A ring is needed to carry the magnets of an outer-rotor motor and close their magnetic circuit. Heights are from its front end.
- Rotor web: an aluminium rim 45.66 mm outside, from 0 to 2.8, with a shoulder at 0. The ring must stay tight on it from −10 to +120 °C.
- Magnets: 28 pieces of NdFeB with a remanence of 1.2 T, each 3 mm wide and 1 mm thick, from 1.8 to 11.8. Their outer faces lie on a 45.56 mm circle, and north and south alternate. They are bonded in.
- Housing: a still bore of 49.5 mm round the ring, and a still wall at 12.2.
- Torque 0.62 N·m, speed up to 2,280 rpm.
- Damp air can reach it.
- The yearly number is 3,000.

The ring must carry flux, so it has to be steel, and plain S355 tube is enough. Half of each magnet's flux turns each way along the wall. With a 1 mm wall that is at most 1.2 T × 1.5/1 = 1.8 T, just below where such steel saturates.

The bore is 45.6 mm, which leaves a thin film for the magnets' adhesive and 0.06 mm of press on the web's rim. Aluminium grows more than steel, so the fit tightens when hot; at −10 °C it loses about 0.016 mm and stays tight.

Outside is 47.6 mm, 0.95 mm clear of the housing. The length of 11.8 mm ends level with the magnets. Bore and outside are turned in one chucking to keep the wall even for balance, and zinc plating stops rust. A 0.3 mm chamfer at the front starts the press.

CAD program (OpenSCAD, mm):

```openscad
// Rotor yoke.

$fn = 192;

EDGE = 0.3;
STATOR_D = 43;
AIR_GAP = 0.3;
MAGNET_T = 1;
MAGNET_H = 10;
YOKE_WALL = 1;
MAGNET_BORE = STATOR_D + 2 * AIR_GAP;
YOKE_BORE = MAGNET_BORE + 2 * MAGNET_T;
YOKE_D = YOKE_BORE + 2 * YOKE_WALL;
WEB_RIM_H = 1.8;
YOKE_H = WEB_RIM_H + MAGNET_H;

module yoke() {
    rotate_extrude()
        polygon([
            [YOKE_BORE / 2 + EDGE, 0],
            [YOKE_D / 2, 0],
            [YOKE_D / 2, YOKE_H],
            [YOKE_BORE / 2, YOKE_H],
            [YOKE_BORE / 2, EDGE]
        ]);
}

yoke();
```
